One shaft carries everything that a toy's spring motor drives: an eccentric behind, a gear inside and a disc in front. Positions run forward from the motor's back plate, in mm.

- Eccentric: -8.7 to -6.1, flush with the shaft's end, bore 1.97.
- Rear bearing: plain hole of about 2.2, from -4.5 to 0.
- Gear: 0.15 to 6, bore 2.17, put on from behind and needing a stop in front.
- Front bearing: plain hole of 2.15, from 7.85 to 9.2. Its inner face also takes the thrust.
- Disc: bore 1.97, from 9.6 to 14.5.
- All three are plastic and must turn with the shaft, without play.
- Torque up to 5.6 mN·m at 170 rpm; side force at the disc about 1 N.
- 500,000 a year.

Bending is small: 1 N on about 5 mm of overhang gives some 6 MPa in a 2 mm shaft. What shapes the part is the order in which things go on.

The gear has to pass the rear end freely and still sit tight. So the ends are 2 mm and the gear's seat 2.2 mm, with a short cone leading onto it. A 3.2 mm collar from 6 to 7.7 stops the gear, and its front face runs against the bearing with 0.15 mm of play. The shaft is 23.2 mm long, from the eccentric's rear face to the end of the disc's bore, and both ends are chamfered.

Turning would cut most of a 3.2 mm bar away to leave one collar. Heading upsets it from 2.2 mm wire with almost no waste, which suits this number, and C10C is soft enough for it. Plain seats would hold by 0.03 mm of interference alone, which the scatter of moulded bores and the plastic's creep can use up. So straight knurls are rolled under eccentric, gear and disc. Their 20 ridges bite into the plastic bores and carry the torque: 5.6 mN·m is 5.6 N at 1 mm radius, and even the shortest knurl, 1.8 mm long, would take that on 0.9 mm² of ridge, at some 6 MPa. Over their crests they may measure at most 0.05 mm more than the plain diameter: at 2.05 mm the ends still pass the 2.15 mm bearing and the gear's 2.17 mm bore. The program draws them at this limit, so their tolerance lies below it. The lengths that run in the bearings stay smooth.

CAD program (CadQuery, mm):

```python
"""Output shaft. The gear sits behind the collar, which runs against the front bearing; straight knurls under eccentric, gear and disc carry the torque."""

import cadquery as cq

WALL = 1.2
LEAD_IN, SMALL_LEAD_IN = 0.3, 0.2
LEVER_FRONT = 15.7
SHAFT_D = 2
SEAT_D, COLLAR_D = 2.2, 3.2  # the gear passes freely over the rear end, and is pressed onto its seat up to the collar
STEP_WHEEL_W = 1.1
OUTPUT_Z = 0.15
OUTPUT_WHEEL_AT = 4.75
OUTPUT_COLLAR_END = 7.7
OUTPUT_L = OUTPUT_WHEEL_AT + STEP_WHEEL_W
OUTPUT_BACK = 8.7
OUTPUT_TIP = LEVER_FRONT - WALL  # the disc is pressed home, and the eccentric flush
OUTPUT_COLLAR, OUTPUT_SEATS = (OUTPUT_Z + OUTPUT_L, OUTPUT_COLLAR_END), (OUTPUT_Z + 2 * SMALL_LEAD_IN, OUTPUT_COLLAR_END)
RIDGES, RIDGE_H, RIDGE_ROOT = 20, 0.025, 0.1  # of each knurl; the height is a maximum, so that the ends pass bearing and gear
KNURLS = ((SHAFT_D, -8.2, -6.4), (SEAT_D, 0.7, 5.7), (SHAFT_D, 10, 14))  # under eccentric, gear and disc: plain diameter, from, to


def shaft_profile(back, tip, seats, collar):
    """Radius and z from the rear end to the tip: chamfered ends, a cone that leads onto each seat, and the collar."""
    r, seat, rim = SHAFT_D / 2, SEAT_D / 2, COLLAR_D / 2
    behind = [(r, seats[0] - SMALL_LEAD_IN), (seat, seats[0]), (seat, collar[0])]
    ahead = [(seat, collar[1]), (seat, seats[1]), (r, seats[1] + SMALL_LEAD_IN)] if seats[1] > collar[1] else [(r, collar[1])]
    return [(0, back), (r - LEAD_IN, back), (r, back + LEAD_IN), *behind, (rim, collar[0]), (rim, collar[1]), *ahead, (r, tip - LEAD_IN), (r - LEAD_IN, tip), (0, tip)]


def output_shaft_profile():
    return shaft_profile(-OUTPUT_BACK, OUTPUT_TIP, OUTPUT_SEATS, OUTPUT_COLLAR)


shaft = cq.Workplane("XZ").polyline(output_shaft_profile()).close().revolve(360, (0, 0, 0), (0, 1, 0))
for d, start, end in KNURLS:
    ridges = (
        cq.Sketch()
        .parray(d / 2 + RIDGE_H, 0, 360, RIDGES)
        .polygon([(0, 0), (-RIDGE_ROOT, RIDGE_ROOT), (-RIDGE_ROOT, -RIDGE_ROOT), (0, 0)])  # its crest points outward, and its root is sunk in the shaft
    )
    shaft = shaft.union(cq.Workplane("XY").workplane(offset=start).placeSketch(ridges).extrude(end - start))

result = shaft
```
